A small servo motor turns a robot's forearm through a spur pair and a hollow reducer. This is the driven gear of that pair.

- Driving pinion: module 1, 40 teeth, 20° pressure angle, 12 mm wide. Its axis lies 48 mm from this part's.
- Reducer input: a hollow steel shaft, 30 mm inside, with a seat of 38.04 mm diameter, 10 mm long, that ends at a 42 mm shoulder. There is no key.
- Housing: a round room of 64 mm diameter.
- Torque 3 Nm at the peak; up to 3,400 rpm.
- Runs in grease, closed in. It should turn true, as its runout reaches the forearm.
- 400 a year.

At 48 mm between axes and module 1 the two gears share 96 teeth, so this one has 56. Its tip circle of 58 mm leaves 3 mm to the housing. The width is 10 mm, the full length of the seat, and the wider pinion covers it with 1 mm to spare at each side.

The load is light: 3 Nm / 0.028 m = 107 N, or about 320 MPa on the flanks. Quenched and tempered 42CrMo4 bears some 700 MPa, so no case hardening is needed. That lets me hob the teeth last, from tempered stock, and no heat warps them afterwards.

The bore is ground to 38 mm, for 0.04 mm of interference. With 7.75 mm of rim under the teeth this grips with about 30 MPa and holds some 70 Nm, so a keyway would only weaken the ring. Tooth thickness is reduced by 0.05 mm for backlash.

The model, in CadQuery:

```python
"""Roll wheel. It lies from z = 122 to z = 132, as z counts from the axis of the robot's elbow; the 42 mm shoulder of the reducer's input meets it at 132."""

import math
import cadquery as cq


def polar(radius, angle, at=(0, 0)):
    return (at[0] + radius * math.cos(math.radians(angle)), at[1] + radius * math.sin(math.radians(angle)))


BACKLASH = 0.05
ROLL_MOTOR_X = 104
ROLL_SHAFT = 38
ROLL_MODULE = 1
ROLL_TEETH = (40, 56)
WRIST_SERVO_COLLAR = (14, 17)  # diameter and end


def flank(module, teeth, play):
    """Points (radius, half the tooth's angle) up an involute flank of 20 degrees."""
    pitch = module * teeth / 2
    base, root, tip = pitch * math.cos(math.radians(20)), pitch - 1.25 * module, pitch + module
    involute = lambda r: math.tan(a := math.acos(min(base / r, 1))) - a
    half = (math.pi * module / 2 - play) / (2 * pitch) + involute(pitch)
    return [(r, math.degrees(half - involute(r))) for r in (root + (tip - root) * k / 6 for k in range(7))]


def toothed(plane, flank_points, teeth):
    """The closed outline of a gear; one tooth stands on +x."""
    root, root_angle = flank_points[0]
    outline = plane.moveTo(*polar(root, -root_angle))
    for k in range(teeth):
        middle = 360 * k / teeth
        up = [polar(r, middle - a) for r, a in flank_points]
        down = [polar(r, middle + a) for r, a in reversed(flank_points)]
        onward = polar(root, 360 * (k + 1) / teeth - root_angle)
        outline = (
            outline.spline(up[1:], includeCurrent=True)
            .lineTo(*down[0])
            .spline(down[1:], includeCurrent=True)
            .lineTo(*onward)
        )
    return outline.close()


ROLL_WHEEL_X = (ROLL_MOTOR_X + WRIST_SERVO_COLLAR[1] + 1, ROLL_MOTOR_X + WRIST_SERVO_COLLAR[1] + 11)
module = ROLL_MODULE
teeth = ROLL_TEETH[1]
lead = 0.3

a, b = ROLL_WHEEL_X
wheel = toothed(cq.Workplane("XY", origin=(0, 0, a)), flank(module, teeth, BACKLASH * module), teeth).extrude(b - a)
wheel = wheel.faces(">Z").workplane(origin=(0, 0, b)).hole(ROLL_SHAFT)
wheel = wheel.edges("%CIRCLE").chamfer(lead)

result = wheel
```
